In a loom's cloth take-up, a worm gearbox turns the roll through one pair of spur gears. Design the pinion with its shaft. Distances are in mm outward from the side frame's inner face.
- Wheel: 64 teeth, module 3, pressure angle 20°, face from 42 to 72, its axis 120 away. The pair must reduce 4:1.
- Inner bearing: 20 bore, 14 wide, from 9 to 23.
- Shaft seal: for a 25 shaft, from 120.5 to 127.5.
- Gearbox: hollow shaft bored 25, from 133 to 245, with a keyway for a key 8 x 7 x 40. It also supports the outer end.
- Torque: up to 137 N m, at no more than about 5 rpm, three shifts a day.
- The gears run in an oil bath; outside the seal there is lint and damp air.
- 400 a year.

A 4:1 ratio to 64 teeth means 16 teeth, and module 3 then gives the 120 mm between axes. The pitch circle is 48, so 137 N m puts 137 / 0.024 = 5.7 kN on the teeth. The contact pressure is about 190 x 2.5 x √(5,700 / (30 x 48) x 1.25) = 1,060 MPa. Soft steel would pit, so I take 42CrMo4, hob the teeth and harden them by induction.

The teeth are 34 wide, 2 more than the wheel at each side, so the wheel's whole face stays in mesh if the two sit slightly askew endwise.

Teeth and shaft are one piece, because a separate pinion would need its own key under a root circle of only 40.5.

A 20 seat ends at a shoulder against the inner bearing, and 27 carries the teeth. From 100 on, a ground 25 serves both the seal and the gearbox, ending 1 inside the hollow shaft.

The model, in build123d:

```python
"""Take up pinion."""

import cmath
import math
from build123d import *

SIDES = (-1, 1)
SEAT, SLIP = 0.015, 0.02  # k6 under a bearing's inner ring, g6 under a keyed hub
THINNING = 0.05
TAKE_UP_MODULE, TAKE_UP_TEETH, TAKE_UP_FACES = 3, (16, 64), [(40, 74), (42, 72)]
WORM_KEY = 188


def polar(centre, radius, angle):
    return centre[0] + radius * math.cos(math.radians(angle)), centre[1] + radius * math.sin(math.radians(angle))


KEYS = {25: (8, 7, 4, 3.3, 40), 30: (8, 7, 4, 3.3, 40), 35: (10, 8, 5, 3.3, 50), 38: (10, 8, 5, 3.3, 50), 50: (14, 9, 5.5, 3.8, 40)}
WAYS = {"+x": (1, 0, 0), "-x": (-1, 0, 0), "+y": (0, 1, 0), "-y": (0, -1, 0), "+z": (0, 0, 1), "-z": (0, 0, -1)}


def closed(runs):
    """A face bounded by runs of one point (a corner) or three (an arc), joined by straight lines."""
    edges = []
    for run, following in zip(runs, runs[1:] + runs[:1]):
        if len(run) == 3:
            edges.append(Edge.make_three_point_arc(*run))
        if math.dist(run[-1], following[0]) > 1e-6:
            edges.append(Edge.make_line(run[-1], following[0]))
    return Face(Wire(edges))


def outline(points):
    """A polygon through (u, v) or (u, v, corner radius)."""
    spots, runs = [complex(*p[:2]) for p in points], []
    for k, (point, spot) in enumerate(zip(points, spots)):
        run = [spot]
        if len(point) > 2 and point[2]:
            into = (spot - spots[k - 1]) / abs(spot - spots[k - 1])
            turn = cmath.phase((spots[(k + 1) % len(spots)] - spot) / into)
            start = spot - into * point[2] * abs(math.tan(turn / 2))
            centre = start + into * 1j * math.copysign(point[2], turn)
            run = [centre + (start - centre) * cmath.rect(1, turn * part) for part in (0, 0.5, 1)]
        runs.append([(p.real, p.imag) for p in run])
    return closed(runs)


def flank(module, teeth, thinning=THINNING):
    """Radius and half angle of a 20 degree involute tooth, from root to tip."""
    pitch = module * teeth / 2
    base, root, tip = pitch * math.cos(math.radians(20)), pitch - 1.25 * module, pitch + module

    def involute(radius):
        angle = math.acos(min(base / radius, 1))
        return math.tan(angle) - angle

    half = (math.pi / 2 - thinning) * module / (2 * pitch) + involute(pitch)
    return [(r, math.degrees(half - involute(r))) for r in ([root] if root < base else []) + [max(root, base), pitch, tip]]


def gear(module, teeth, gap_first=False, thinning=THINNING):
    """Small wheels have their roots rounded by the hob."""
    rows, runs, corner = flank(module, teeth, thinning), [], 0.38 * module
    root, half = rows[0]
    if rows[-3][0] - root > corner:
        rows[:1] = [(r, half + math.degrees(side / r)) for r, side in (polar((root + corner, 1.1 * corner), corner, angle) for angle in (180, 225, 270))]
    for k in range(teeth):
        rise, fall = ([polar((0, 0), r, 360 * (k + gap_first / 2) / teeth + s * half) for r, half in rows] for s in SIDES)
        runs += [run for run in (rise[:-3], rise[-3:], fall[:-4:-1], fall[-4::-1]) if run]
    return closed(runs)


def plane_at(axis, at):
    return {"x": Plane.YZ.offset(at), "y": Plane.XZ.offset(-at), "z": Plane.XY.offset(at)}[axis]


def pad(axis, sketch, start, end, mode=Mode.ADD):
    extrude(plane_at(axis, min(start, end)) * sketch, amount=abs(end - start), dir=WAYS["+" + axis], mode=mode)


def turned(axis, profile, mode=Mode.ADD):
    """Revolves a profile of (place along the axis, radius)."""
    plane = {"x": Plane.XY, "y": Plane.YZ, "z": Plane.ZX}[axis]
    revolve(plane * outline(profile), Axis((0, 0, 0), WAYS["+" + axis]), mode=mode)


def shaft(axis, start, steps, lead=1):
    """A stepped shaft of (diameter, end), chamfered at both ends."""
    profile, at = [], start
    for diameter, end in steps:
        profile, at = profile + [(at, diameter / 2), (end, diameter / 2)], end
    first, last = profile[0][1], profile[-1][1]
    turned(axis, [(start, 0), (start, first - lead), (start + lead, first), *profile[1:-1], (at - lead, last), (at, last - lead), (at, 0)])


def key_seats(diameter, places, length=None):
    width, height, depth, _, key = KEYS[diameter]
    with BuildSketch(Plane.XY.offset(diameter / 2 - depth)) as seats:
        with Locations(*[(x, 0) for x in places]):
            SlotOverall(length or key, width)
    extrude(seats.sketch, amount=2 * height, mode=Mode.SUBTRACT)


with BuildPart() as part:
    shaft("x", 10, [(20 + SEAT, 23), (27, 100), (25 - SLIP, 244)])  # shaft seat 6204
    pad("x", gear(TAKE_UP_MODULE, TAKE_UP_TEETH[0], gap_first=True), *TAKE_UP_FACES[0])
    key_seats(25, [WORM_KEY])

result = part.part
```
